The back of a toy quadcopter's body is open at y 24 (measured aft from the rotors' centre; heights from the floor, x from the middle). Close it with a cap that comes off from inside the battery bay.

A ring surrounds the opening. Its end face is a rounded square, 29.4 wide outside and 27.9 inside, and widest at z 17.5. It runs from z 3.6 to 32.1 outside and from z 4.4 to 31.3 inside. In the bay the frame has two faces to hold on to, at y 13.1 and z 20.7, starting at x ±12.9 and running outward. A power switch sits behind the cap: its knob, 1.3 wide and 0.8 high, is centred on x -3, z 9.9, slides 1.5 sideways and ends at y 25.6. It must be worked by a fingernail. Warm air from the electronics has to get out here. The only loads are knocks, on the cap and on the ring, which the cap keeps in place. Make 200,000 a year.

This is a cover that also holds the ring on, so it needs light, springy catches. ABS, injection moulded along the body's axis, gives plate, lip and legs together.

The plate is 0.95 thick and lies on the ring's end face. A lip 0.8 deep enters the opening and centres the cap. Two legs, 3.6 wide and about 1.1 thick at the root, reach forward to the faces at y 13.1. Their free length beyond the lip is about 10.2, and the barbs give by 0.55: 1.5 × 1.1 × 0.55 / 10.2² = 0.9% strain. The barbs pass the faces by 0.15 to allow for scatter. Two slides form the legs' backs.

The knob sweeps 2.8, so a 5 x 2.6 opening leaves about 1 at each end. The knob stands out 0.65, enough for a fingernail. Seven upright slots, 1.7 x 16, let warm air out above it.

The part in CadQuery (millimetres):

```python
"""Tail cap."""

import math
import cadquery as cq

SEAM = 17.5  # height of the body's seam, where ring and cap are widest
WALL = 0.9
COVER_WALL = 0.95  # the plate
GAP = 0.1  # play between mouldings
DRAFT = 0.6
SEAM_DRAFT = 1.5
BARB = 0.55
BARB_LAND, LEAD_IN = 0.25, 30  # a barb's crest, and the degrees of its ramp
BARB_ROOM = 0.15  # how far the barbs pass their catches
REAR_Y = 18
TAIL_Y = 24
REAR_ROWS = [(REAR_Y, 15.9, 15.9, 15.1, 3.1), (22.2, 15.8, 15.7, 15, 3.1)]
FLANGE = 1.85  # how far the ring, here called the rear band, turns in round the opening
LEG_W, LEG_T = 3.6, 1  # snap legs
TAIL_LEG_X, TAIL_LEG_Z, TAIL_LIP = 12.8, 20.7, 0.8
CELL_L = 27
CELL_Y = -0.7
CELL_PLAY = 0.3
CELL_REAR = CELL_Y + CELL_L / 2 + CELL_PLAY
BOARD_T, BOARD_Z = 0.6, 8.6
SWITCH_AT = (-3, 21.8)
SWITCH_H = 1.4
SWITCH_PORT = (5, 2.6)
VENT_W, VENT_PITCH, VENT_COUNT = 1.7, 2.9, 7
TAIL_VENTS = (20.4, 16)


def tan(degrees):
    return math.tan(math.radians(degrees))


def arch(y, half, rise, full):
    """Half a rounded-square outline at y, from +x to -x. It leans in from its ends by the seam's draft."""
    lean, steps = tan(SEAM_DRAFT) * abs(rise), 12
    points = []
    for k in range(steps + 1):
        c, s = math.cos(math.pi * k / steps), math.sin(math.pi * k / steps)
        r = (abs(c) ** full + abs(s) ** full) ** (-1 / full)
        points.append(cq.Vector((half - lean * r * s) * r * c, y, SEAM + rise * r * s))
    speed = math.pi / steps
    ends = [cq.Vector(-lean, 0, rise) * speed, cq.Vector(-lean, 0, -rise) * speed]
    return cq.Edge.makeSpline(points, tangents=ends, parameters=list(range(steps + 1)), scale=False)


def section(y, half, up, down, full):
    """A whole cross section at y."""
    return cq.Wire.assembleEdges([arch(y, half, up, full), arch(y, half, -down, full)])


def hull(rows):
    """The fuselage's skin through rows as a solid."""
    return cq.Workplane(obj=cq.Solid.makeLoft([section(*row) for row in rows]))


def vents(plane, middle, length, depth):
    """A row of cooling slots along the plane's y. They narrow away from the plane, for draft."""
    return (
        plane.center(0, middle)
        .rarray(VENT_PITCH, 1, VENT_COUNT, 1)
        .slot2D(length, VENT_W, 90)
        .extrude(depth, taper=DRAFT)
    )


def rear_row(y, inset):
    """The rear band's last row, moved to y and set in."""
    _, half, up, down, full = REAR_ROWS[-1]
    return (y, half - inset, up - inset, down - inset, full)


def cap_leg(length, barb):
    """A snap leg along +y from its root, with its back on z = 0 and a square barb, length from the root, that points up."""
    rise, half = barb + GAP, LEG_W / 2
    tip = length + BARB_LAND + (rise + 0.2) / tan(LEAD_IN)
    taper = tip * tan(DRAFT)
    outline = [(0, 0), (length, 0), (length, rise), (length + BARB_LAND, rise - 0.01), (tip, -0.2), (tip, -LEG_T + 0.05), (0, -LEG_T + 0.05 - taper)]
    plan = [(-half, 0), (half, 0), (half - taper, tip + 0.1), (taper - half, tip + 0.1)]
    return (
        cq.Workplane("YZ")
        .polyline(outline)
        .close()
        .extrude((LEG_W + 1) / 2, both=True)
        .intersect(cq.Workplane("XY").polyline(plan).close().extrude(2, both=True))
    )


def make_tail_cap():
    """Its legs are 10 long and strained 0.9%. They hook in the bay, where a fingernail frees them."""
    lip_y = TAIL_Y - TAIL_LIP
    tail = hull([rear_row(TAIL_Y, 1.25), rear_row(TAIL_Y + 0.5, 1.4), rear_row(TAIL_Y + COVER_WALL, 1.9)])

    # lip that centres it in the band
    lip = hull([rear_row(lip_y, FLANGE + 0.25), rear_row(TAIL_Y, FLANGE + GAP)]).cut(
        hull([rear_row(lip_y, FLANGE + GAP + WALL), rear_row(TAIL_Y, FLANGE + 0.15 + WALL)])
    )
    tail = tail.union(lip)

    leg = cap_leg(TAIL_Y - CELL_REAR + BARB_ROOM, BARB).union(
        cq.Workplane("XY").box(LEG_W - 0.2, TAIL_LIP, 0.8, centered=(True, False, True))
    )
    for side in (-1, 1):
        root = cq.Plane(origin=(side * TAIL_LEG_X, TAIL_Y, TAIL_LEG_Z), xDir=(0, 0, side), normal=(side, 0, 0))
        tail = tail.union(cq.Workplane(obj=leg.val().moved(cq.Location(root))))

    tail = tail.cut(vents(cq.Workplane("XZ", origin=(0, TAIL_Y + COVER_WALL, 0)), *TAIL_VENTS, COVER_WALL))

    # opening for the switch's knob
    port = (
        cq.Workplane("XZ", origin=(SWITCH_AT[0], TAIL_Y, BOARD_Z + BOARD_T + SWITCH_H / 2))
        .rect(*SWITCH_PORT)
        .extrude(-COVER_WALL)
        .edges("|Y")
        .fillet(0.6)
    )
    return tail.cut(port)


result = make_tail_cap()
```
